A ball screw module needs a block at its motor end that holds the screw's fixed bearings and lines up the motor. Heights are from the floor of the module's channel, lengths from the motor end.

- Channel: 60 mm wide, floor 5 mm thick. The block may reach 63 mm from the motor end; any further, and its buffers take travel from the slider.
- Screw axis: 32 mm up, on the centre line.
- Bearings: an angular contact pair, 28 mm outside and 16 mm wide together, at the end away from the motor. Thrust is 675 N at peak, both ways.
- Motor plate: 50 mm bore on the screw axis, four M4 screws on a 70 mm circle at 45°.
- Coupling: 32 mm diameter, reaching 30 mm in. Its clamp screw, 25 mm in, is tightened from above.
- Long cover: rests 61 mm up, with two M3 screws 55 mm in, 18 mm either side.
- Two travel buffers with M4 studs, 53 mm up, 24.5 mm either side.
- Three 3.5 mm sensor leads run side by side in a groove of the floor, 12 mm wide and 2 mm deep, 9 mm to one side of the centre line.
- 100 a year.

Bearings, motor and channel must share one line, so everything that locates them belongs in one piece. I mill it from square 6061 bar and cut its sides and the bearing seat in one set-up.

The block is 59.92 mm wide, 0.08 less than the channel, and is pushed against one wall before its four M5 screws are tightened from below. A spigot of 49.96 mm centres the motor plate.

The 28 mm seat is 15.5 mm deep. The 16 mm pair stands 0.5 mm proud, so a retainer on four M3 screws clamps it against a 4 mm shoulder. Thrust toward the motor goes into that shoulder, the other way into the retainer.

A 36 mm chamber leaves 2 mm round the coupling. A 36 x 28 mm window in the top lets a key reach the clamp screw. The leads pass through a groove under the block, 14 mm wide and 2.5 mm high, between the foot screws.

The model, in CadQuery:

```python
"""X bearing housing. x runs along the screw from the motor end; z = 0 is the module's underside, 5 mm below the channel's floor."""

import math
import cadquery as cq

PITCH = {2: 0.4, 3: 0.5, 4: 0.7, 5: 0.8, 6: 1.0}  # ISO 261 coarse
LEAD_IN = 0.5
HOUSING_TOP, SHOULDER_T, WINDOW_SILL, BEARING_PROUD = 66, 4, 2, 0.5
SPIGOT_L, SPIGOT_PLAY = 3, 0.04
CHANNEL_PLAY, FOOT_LEAD_IN = 0.08, 1  # housing and end block are tightened against one wall of a channel that is milled with the rails' shoulders
RETAINER_EDGE = 5
WIRE_WAY_W = 14
WIRE_WAY_H = 2.5

floor = 5
axis = 37
bearing, shoulder_d, retainer = (12, 28, 8), 24, (38, 38)  # 7001
face, channel, chamber = 63, 30, 36
start, end, width = 4, 40, 28
feet, foot_y = (22, 50), (-20, 20)
buffer_at = (24.5, 58)
pilot, motor_circle, motor_screw = 50, 70, 4
wire_y = 9
cover_screw_x, cover_screw_y = 55, 18
housing_half = channel - CHANNEL_PLAY / 2
seat = 2 * bearing[2] - BEARING_PROUD


def tapped(body, plane, points, m, depth):
    """A blind thread; the tap drill goes two pitches deeper."""
    body = body.copyWorkplane(cq.Workplane(plane)).pushPoints(points).hole(m, depth)
    return (
        body.copyWorkplane(cq.Workplane(plane))
        .pushPoints(points)
        .hole(m - PITCH[m], depth + 2 * PITCH[m])
    )


def square(side):
    return [(a * side / 2, b * side / 2) for a in (-1, 1) for b in (-1, 1)]


# each plane looks out of its face
left = cq.Plane(origin=(0, 0, axis), xDir=(0, 1, 0), normal=(-1, 0, 0))
spigot_end = cq.Plane(origin=(-SPIGOT_L, 0, axis), xDir=(0, 1, 0), normal=(-1, 0, 0))
right = cq.Plane(origin=(face, 0, axis), xDir=(0, 1, 0), normal=(1, 0, 0))
bottom = cq.Plane(origin=(0, 0, floor), xDir=(1, 0, 0), normal=(0, 0, -1))
top = cq.Plane(origin=(0, 0, HOUSING_TOP), xDir=(1, 0, 0), normal=(0, 0, 1))

spigot = (
    cq.Workplane(left)
    .circle((pilot - SPIGOT_PLAY) / 2)
    .extrude(SPIGOT_L)
    .faces("<X")
    .edges()
    .chamfer(LEAD_IN)
)

housing = (
    cq.Workplane("XY", origin=(0, -housing_half, floor))
    .box(face, 2 * housing_half, HOUSING_TOP - floor, centered=False)
    .edges("|X")
    .chamfer(FOOT_LEAD_IN)
    .union(spigot)
)

housing = (
    housing.copyWorkplane(cq.Workplane(right))
    .hole(bearing[1], seat)
    .faces(">X")
    .edges("%CIRCLE")
    .chamfer(LEAD_IN)
)
housing = housing.copyWorkplane(cq.Workplane(right)).hole(shoulder_d, seat + SHOULDER_T)
housing = housing.copyWorkplane(cq.Workplane(spigot_end)).hole(
    chamber, SPIGOT_L + face - seat - SHOULDER_T
)

# window for the coupling's screw on the ball screw's side
window = (
    cq.Workplane("XY", origin=((start + end) / 2, 0, axis + WINDOW_SILL))
    .rect(end - start, width)
    .extrude(HOUSING_TOP)
    .edges("|Z")
    .fillet(5.5)
)
wire_way = cq.Workplane("XY", origin=(0, wire_y - WIRE_WAY_W / 2, floor)).box(
    face, WIRE_WAY_W, WIRE_WAY_H, centered=False
)
housing = housing.cut(window).cut(wire_way)

housing = tapped(housing, left, square(motor_circle / math.sqrt(2)), motor_screw, 10)
housing = tapped(housing, right, square(retainer[0] - 2 * RETAINER_EDGE), 3, 6)
housing = tapped(housing, right, [(side * buffer_at[0], buffer_at[1] - axis) for side in (-1, 1)], 4, 8)
housing = tapped(housing, bottom, [(x, y) for x in feet for y in foot_y], 5, 17.5 - floor)
housing = tapped(housing, top, [(cover_screw_x, side * cover_screw_y) for side in (-1, 1)], 3, 7)

result = housing
```
